Please design the journal that a rack's folding arm turns on. An M16 bolt clamps it endwise between two flat steel faces, and the arm must stay free with the bolt fully tightened.

Stacked along it from one end:

- a plastic bush flange, 1.6 mm thick;
- the arm, 6 mm plate, up to 6.16 mm with its paint;
- a plastic thrust washer, 1.5 mm thick, 26 mm bore.

The bush's bore is 25.25 mm at its tightest. The arm swings 84° and loads the journal sideways with up to 1.25 kN, for 10,000 folds in damp air. Eight go in each rack, so 24,000 a year.

Length is what matters here. The stack is 1.6 + 6 + 1.5 = 9.1 mm, and I make the spacer 9.9 mm long. That leaves 0.8 mm of end play, or 0.64 mm on a painted arm, and the bolt's clamping force never reaches the plastic.

The outside is 25 mm, a running fit in the 25.25 mm bush. The bore is 17 mm for the M16 bolt. At the chamfered end the ring has about 225 mm² of steel, so in S355 it takes about 80 kN of clamping before it yields.

I part it from drawn S355 tube, which comes close to size and suits 24,000 a year, then tumble and zinc plate it against rust. A 0.5 mm chamfer on one outer edge leads it into the bush.

The model, in CadQuery:

```python
"""Pivot spacer."""

import cadquery as cq

BOLT_HOLE = 17
PLATE = 6
SPACER_D = 25
SPACER_CHAMFER = 0.5
BUSH_FLANGE = 1.6
PLAY = 0.8
THRUST_T = 1.5
JOURNAL = BUSH_FLANGE + PLATE + THRUST_T + PLAY
length = JOURNAL

sleeve = (
    cq.Workplane("XY")
    .circle(SPACER_D / 2)
    .extrude(length)
    .faces(">Z")
    .edges()
    .chamfer(SPACER_CHAMFER)
    .faces(">Z")
    .workplane()
    .hole(BOLT_HOLE)
)

result = sleeve
```
